This is the middle reduction of a small robot's gearbox: it takes motion from a fast pinion and drives the large gear on the wheel axle.

Measured along its shaft from the shoulder:
- The shaft is steel, 2 mm over the last 11.7 mm and knurled to 2.04 mm near the free end; behind the shoulder it is 2.5 mm.
- Input pinion: nylon, 12 teeth, shift +0.3, with teeth from 2.7 to 11.7 mm, at 8.65 mm centres. A 6 mm worm above that pinion occupies 6.5 to 12.5 mm.
- Output gear: nylon, 40 teeth, shift -0.3, from 0.8 to 2.8 mm, at 12.5 mm centres.
- All teeth are module 0.5 with a 20° pressure angle.
- Reduction needed: 22:12 at the input and 4:1 at the output.
- The stalled wheel puts 15 N mm on this gear.
- The gear slides endwise into mesh when its shaft is replaced alone.
- It should fit the same shaft as the input pinion.

Both steps of the reduction are in one acetal moulding, so the 15 N mm passes from wheel to pinion through plastic and not through a press fit. Acetal suits the nylon gears on either side.

The ratios give 22 teeth on the wheel and 10 on the pinion. The wheel is 2 mm wide and sits from 3.9 to 5.9 mm. That leaves 1.1 mm to the output gear and 0.6 mm to the worm. The pinion is 3.9 mm long and covers the output gear's full width. Its +0.3 shift thickens the small teeth, and their leading ends are chamfered.

Under the 10 teeth the wall is only about 1 mm, and a press fit there would keep it stretched. The bore grips at 1.9 mm under the 5 mm hub and part of the wheel, then opens to 2.1 mm under the pinion. The hub brings the length to 11.7 mm, to fit the common shaft.

The model, in CadQuery:

```python
"""Compound gear.

z = 0 is the hub's end, at the shaft's free end; the shaft's shoulder, from which the brief measures, is at z = 11.7.
"""

import math
import cadquery as cq

DRAFT = 0.7
MODULE, PRESSURE_ANGLE, BACKLASH = 0.5, 20, 0.1
SHIFT = 0.3  # profile shift: plus on the pinions, minus on the output gear
LAY_PINION_TEETH = 10
LAY_WHEEL_TEETH = 22
GEAR_W, GEAR_GAP, TOOTH_LEAD = 2, 1.1, 0.4
GEAR_HUB_D = 5
OUTPUT_HUB_OUT = 0.8
GEAR_L = 11.7
SEAT_D, SEAT_BORE, SEAT_SLIP = 2, 1.9, 2.1  # shaft ends are turned down to a shoulder, so they pass the bearings freely; under a gear they are knurled to 2.04
GEAR_GRIP = GEAR_L - GEAR_GAP - GEAR_W - OUTPUT_HUB_OUT


def polar(radius, degrees):
    angle = math.radians(degrees)
    return radius * math.cos(angle), radius * math.sin(angle)


def revolved(*corners):
    """A half section (radius, height), revolved about Z."""
    return cq.Workplane("XZ").polyline(corners).close().revolve(360, (0, 0), (0, 1))


def spur_teeth(count, shift):
    """An involute spur outline with rounded roots and a tooth on +X."""
    alpha = math.radians(PRESSURE_ANGLE)
    pitch = MODULE * count / 2
    base, tip, root = pitch * math.cos(alpha), pitch + MODULE * (1 + shift), pitch - MODULE * (1.25 - shift)
    thickness = MODULE * (math.pi / 2 + 2 * shift * math.tan(alpha)) - BACKLASH / 2

    def flank(radius, tooth, side):
        roll = math.acos(min(base / radius, 1))
        half = thickness / (2 * pitch) + math.tan(alpha) - alpha - math.tan(roll) + roll
        return polar(radius, 360 * tooth / count + side * math.degrees(half))

    blend = root + MODULE / 4
    foot = max(base, blend)
    middle = (foot + tip) / 2
    outline = cq.Workplane("XY").moveTo(*flank(blend, 0, -1))
    for tooth in range(count):
        if foot > blend:
            outline = outline.lineTo(*flank(foot, tooth, -1))
        outline = (
            outline.threePointArc(flank(middle, tooth, -1), flank(tip, tooth, -1))
            .lineTo(*flank(tip, tooth, 1))
            .threePointArc(flank(middle, tooth, 1), flank(foot, tooth, 1))
        )
        if foot > blend:
            outline = outline.lineTo(*flank(blend, tooth, 1))
        outline = outline.threePointArc(polar(root, 360 * (tooth + 0.5) / count), flank(blend, tooth + 1, -1))
    return outline.close()


def tooth_lead(count, z):
    """The chamfer on a pinion's leading tooth ends, which slide into mesh."""
    tip = MODULE * (count / 2 + 1 + SHIFT)
    return revolved((tip - TOOTH_LEAD, z), (tip + TOOTH_LEAD, z - 2 * TOOTH_LEAD), (tip + TOOTH_LEAD, z))


def seat_bore():
    """It grips the knurl at its outer end and then opens in a taper, so the thin wall under the 10 teeth is not stretched; its inner face meets the shaft's shoulder."""
    grip, slip = SEAT_BORE / 2, SEAT_SLIP / 2
    return revolved((0, 0), (grip, 0), (grip, GEAR_GRIP - GEAR_W / 2), (SEAT_D / 2, GEAR_GRIP), (slip, GEAR_L), (0, GEAR_L))


wheel_z = GEAR_GRIP - GEAR_W
hub = cq.Workplane("XY").circle(GEAR_HUB_D / 2).extrude(wheel_z, taper=-DRAFT)
wheel = spur_teeth(LAY_WHEEL_TEETH, 0).extrude(GEAR_W).translate((0, 0, wheel_z))
pinion = spur_teeth(LAY_PINION_TEETH, SHIFT).extrude(GEAR_L - wheel_z).translate((0, 0, wheel_z))

result = (
    hub.union(wheel)
    .union(pinion)
    .cut(tooth_lead(LAY_PINION_TEETH, GEAR_L))
    .cut(seat_bore())
)
```
